- Top cover of a round robot vacuum for dry rooms; 100,000 a year.
- Datum: floor z = 0, body centre, x forward, angles anticlockwise.
- Base rim: Ø230 seat at z 18.5, with a Ø227.4 lip 1.5 high. Toward -y it rises to z 23 over 64.5 mm.
- Six base pillars at radius 96, at 18, 66, 150, 210, 294 and 342°: Ø5.8 sockets with floors at z 53. Screws of 2.6 mm reach z 61.
- Lamp window at 182.6°: 8.6 wide, up to z 25.4. Plug opening at 194°: 9.5 × 5.4, centred on z 18.5.
- Fan air leaves toward -y at z 25 to 41; a 5.6 mm probe mustn't enter.
- Fan motor Ø23.8 at centre, up to z 62.7; its capacitor reaches x -18.6. Pillars at (34, 25), (-35, 28), (34, -22), (-43, -28), tops z 52.7, may take load.
- Cell Ø18.6 × 69 along y at (-59, 10, 19) must stay put when dropped.
- Drive gearbox at x 48 to 80, y -16 to 74, up to z 60.8; from y 47 on it narrows, to x 52 to 76 at its end.
- 100 N down at x = 0, 64 or 96. Height limit z 75.

The cover has to carry a hand without touching the motor, let air out and close on the base rim. It is moulded in ABS with 2 mm walls, gated at the centre of the top.

The top is at z 66, which leaves 1.3 mm over the motor. A frame of 1.2 mm ribs therefore reaches down to z 53, 0.3 mm above the four pillars. The seam closes first, and a load then goes into the pillars.

Seven slots, 4.6 mm wide at 8 mm pitch, let the air out. They are open at the bottom, so the core forms them without slides. Each of the six fingers between them has a rib behind it, since it hangs free at its tip.

Six Ø5.5 bosses with 2.1 mm pilot holes and gussets enter the base's sockets. Two hollow-ended ribs, joined by a web, stop 0.3 mm from the cell. The sides have 2° of draft. A ring groove 2 mm deep runs round the top; its underside is at z 62, which leaves 1.2 mm over the gearbox. A hand at x = 64 may use that up. Even if the top were held fast along the pillars and the shoulder, 66 mm apart, 100 N would bend it by 0.0072 × 100 × 66² / 1750 = 1.8 mm under the hand (1750 N mm is the plate stiffness of 2 mm ABS), and less toward the groove; the real top is held less firmly. Press a first moulding there with 100 N. If it touches the gearbox, raise the top by 2 mm and leave the ends of ribs and bosses where they are; the limit of z 75 allows it.

The model, in CadQuery:

```python
"""Shell."""

from math import acos, atan2, degrees, radians, tan
import cadquery as cq

BODY_R = 115
TOP_Z = 66
SEAM_Z = 18.5
WALL = 2
RIB = 1.2
DRAFT = 0.6
LEAD = 0.3  # lead-in of bores and spigots
SHELL_DRAFT = 2
SHOULDER_R = 13
DISC_R = 81.5
GROOVE_R = 85.5
GROOVE_DEEP = 2
LIP_OUT_R = 113.7
LIP_HIGH = 1.5
LIP_PLAY = 0.2
VENTS, VENT_PITCH, VENT_W, VENT_TOP_Z = 7, 8, 4.6, 41.3
FINGER_Z, FINGER_R = 25, 1.2
FINGER_RIB_W, FINGER_RIB_DEEP, FINGER_RIB_TOP_Z = 1.5, 2.7, 61
NOTCH_W, NOTCH_Z = 65, 23.5
WINDOW_ANGLE, WINDOW_W, WINDOW_TOP_Z = 182.6, 8.6, 25.4
PORT_ANGLE, PORT_W, PORT_H = 194, 9.5, 5.4
PILOT_D = 2.1
BOSS_D = 5.5
SHELL_SCREW_R, SHELL_SCREW_ANGLES, SHELL_BOSS_Z = 96, (18, 66, 150, 210, 294, 342), 53
TOP_RIB_Z, TOP_RIB_T, TOP_RIB_OVER, TOP_RIB_XS = 53, 1.2, 7, (-21, 15)  # a frame round the fan motor
KEEPER_Y, KEEPER_W, KEEPER_T, KEEPER_WEB_Z, KEEPER_DRAFT = 14, 13, 1.6, 42, 0.5  # two ribs that keep the cell in
RIB_GAP = 0.3  # the ribs stand off, so that the seam closes first
SCROLL_SCREWS = ((34, 25), (-35, 28), (34, -22), (-43, -28))
CELL_D = 18.6
CELL_L = 69
CELL_X = -59
CELL_Y = 10
CELL_Z = 19


def lean(height, angle=DRAFT):
    return abs(height) * tan(radians(angle))


def block(length, width, root, tip, angle=DRAFT):
    """A drafted block, length along x and width along y at its root."""
    plane = cq.Plane(origin=(0, 0, root), xDir=(1, 0, 0), normal=(0, 0, 1 if tip > root else -1))
    return cq.Workplane(plane).rect(length, width).extrude(abs(tip - root), taper=angle)


def turned(points):
    """A solid of revolution about z from (radius, height) corners."""
    return cq.Workplane("XZ").polyline(points).close().revolve(360, (0, 0, 0), (0, 1, 0))


def turn(body, angle):
    """The body turned about z."""
    return body.rotate((0, 0, 0), (0, 0, 1), angle)


def post(d, root, tip, lead=0):
    """A drafted round post, d across at its tip."""
    way = 1 if tip > root else -1
    end = [(d / 2, tip - way * lead), (d / 2 - lead, tip)] if lead else [(d / 2, tip)]
    return turned([(0, root), (d / 2 + lean(tip - root), root), *end, (0, tip)])


def drafted_bore(d, mouth, end):
    """A deep cored hole with draft, d across halfway down."""
    way, slope = 1 if end > mouth else -1, lean(end - mouth) / 2
    return turned([(0, mouth), (d / 2 + slope + LEAD, mouth), (d / 2 + slope, mouth + way * LEAD), (d / 2 - slope, end), (0, end)])


def rib(start, end, thick, root, tip, angle=DRAFT):
    """A straight drafted rib between two points of the plan."""
    run = end - start
    return turn(block(run.Length, thick, root, tip, angle), degrees(atan2(run.y, run.x))).translate((start + end) * 0.5)


def mirrored(half):
    """The whole outline from the (x, z) corners of its right half."""
    return [*half, *[(-x, z) for x, z in reversed(half)]]


def shell_r(z):
    return BODY_R - lean(z - SEAM_Z, SHELL_DRAFT)


def dome(inset, groove_grow):
    """The shell's skin, set in by inset."""
    top, groove = TOP_Z - inset, TOP_Z - inset - GROOVE_DEEP
    inner, outer, slope = DISC_R - groove_grow, GROOVE_R + groove_grow, 0.1 + groove_grow / 3
    shoulder = (shell_r(top) - inset, top)
    profile = (
        cq.Sketch()
        .polygon([(0, SEAM_Z), (BODY_R - inset, SEAM_Z), shoulder, (outer, top), (outer - slope, groove),
                  (inner + slope, groove), (inner, top), (0, top), (0, SEAM_Z)])
        .vertices(cq.selectors.NearestToPointSelector((*shoulder, 0)))
        .fillet(SHOULDER_R - inset)
        .reset()
        .vertices(cq.selectors.BoxSelector((inner - 0.1, groove - 1, -1), (outer + 0.1, top + 1, 1)))
        .fillet(0.3)
        .reset()
    )
    return cq.Workplane("XZ").placeSketch(profile).revolve(360, (0, 0, 0), (0, 1, 0))


def vent_cut():
    """The notch over the raised part of the base's rim, and the vent slots, which are open below so that the core forms them."""
    plane = cq.Workplane("XZ", origin=(0, -BODY_R - 1, 0))
    cut = plane.polyline(mirrored([(NOTCH_W / 2 + 0.1, SEAM_Z - 1), (NOTCH_W / 2, NOTCH_Z)])).close().extrude(-12)
    slope = lean(VENT_TOP_Z - NOTCH_Z) / 2
    slot = plane.polyline(mirrored([(VENT_W / 2 + slope, NOTCH_Z), (VENT_W / 2 - slope, VENT_TOP_Z)])).close().extrude(-12)
    for k in range(VENTS):
        cut = cut.union(slot.translate(((k - (VENTS - 1) / 2) * VENT_PITCH, 0, 0)))
    cut = cut.union(
        plane.center(0, (NOTCH_Z + FINGER_Z) / 2).rect((VENTS - 1) * VENT_PITCH, FINGER_Z - NOTCH_Z).extrude(-12)
    )
    return (
        cut.edges("|Y")
        .filter(lambda e: NOTCH_Z - 0.1 < e.Center().z < FINGER_Z + 0.1 and abs(e.Center().x) < NOTCH_W / 2 - 1)
        .fillet(FINGER_R)
    )


def rim_notch(angle, width, root, tip):
    """A notch through the rim, open at height root."""
    return turn(block(6, width, root, tip, angle=1).translate((BODY_R - 1, 0, 0)), angle)


def finger_rib():
    """A rib on +x that runs from the shoulder down behind a vent finger."""
    edge, tip_z = shell_r(VENT_TOP_Z) - WALL - FINGER_RIB_DEEP, FINGER_Z + FINGER_R
    fin = turned([(shell_r(tip_z) - WALL + 0.1, tip_z), (edge, VENT_TOP_Z), (edge - 0.3, FINGER_RIB_TOP_Z), (edge + 0.5, FINGER_RIB_TOP_Z),
                  (shell_r(TOP_Z - SHOULDER_R) - WALL / 2, TOP_Z - SHOULDER_R + WALL), (shell_r(tip_z) - WALL / 2, tip_z)])
    return fin.intersect(block(12, FINGER_RIB_W, FINGER_RIB_TOP_Z, FINGER_Z).translate((edge, 0, 0)))


def top_frame():
    """Two ribs that bridge the fan's four pillars, and two between them beside the motor."""
    root = TOP_Z - WALL + 0.5
    bridges = [(cq.Vector(*a, 0), cq.Vector(*b, 0)) for a, b in (SCROLL_SCREWS[:2], SCROLL_SCREWS[2:])]
    frame = cq.Workplane()
    for a, b in bridges:
        over = (b - a).normalized() * TOP_RIB_OVER
        frame = frame.add(rib(a - over, b + over, TOP_RIB_T, root, TOP_RIB_Z))
    for x in TOP_RIB_XS:
        ends = [a + (b - a) * ((x - a.x) / (b.x - a.x)) for a, b in bridges]
        frame = frame.add(rib(*ends, TOP_RIB_T, root, TOP_RIB_Z))
    return frame.combine()


def cell_keeper():
    """Two ribs with hollow ends that reach down to the cell, and the web between them."""
    root = TOP_Z - WALL + 0.5
    keeper = block(RIB + 0.1, 2 * KEEPER_Y, root, KEEPER_WEB_Z, angle=KEEPER_DRAFT)
    for y in (-KEEPER_Y, KEEPER_Y):
        keeper = keeper.union(
            block(KEEPER_W, KEEPER_T, root, CELL_Z + CELL_D / 2 - 1, angle=KEEPER_DRAFT).translate((0, y, 0))
        )
    cell = cq.Workplane("XZ", origin=(0, 0, CELL_Z)).circle(CELL_D / 2 + RIB_GAP).extrude(CELL_L / 2, both=True)
    return keeper.cut(cell)


shell = (
    dome(0, 0)
    .cut(dome(WALL, 1.8))
    .cut(post(2 * (LIP_OUT_R + LIP_PLAY), SEAM_Z, SEAM_Z + LIP_HIGH + LIP_PLAY))  # step for the base's lip
    .cut(vent_cut())
)
for k in range(1, VENTS):
    shell = shell.union(turn(finger_rib(), -degrees(acos((k - VENTS / 2) * VENT_PITCH / (BODY_R - WALL)))))
shell = shell.cut(rim_notch(WINDOW_ANGLE, WINDOW_W + 0.6, SEAM_Z, WINDOW_TOP_Z + 0.1))
shell = shell.cut(rim_notch(PORT_ANGLE, PORT_W, SEAM_Z, SEAM_Z + PORT_H / 2))
for angle in SHELL_SCREW_ANGLES:  # screw bosses with gussets
    boss = post(BOSS_D, TOP_Z - WALL + 0.5, SHELL_BOSS_Z, LEAD)
    gusset = block(8, RIB, TOP_Z - WALL + 0.5, SHELL_BOSS_Z + 5).translate((5.5, 0, 0))
    bore = drafted_bore(PILOT_D, SHELL_BOSS_Z, TOP_Z - WALL)
    shell = shell.union(turn(boss.union(gusset).translate((SHELL_SCREW_R, 0, 0)), angle))
    shell = shell.cut(turn(bore.translate((SHELL_SCREW_R, 0, 0)), angle))
shell = shell.union(top_frame())
shell = shell.union(cell_keeper().translate((CELL_X, CELL_Y, 0)))

result = shell
```
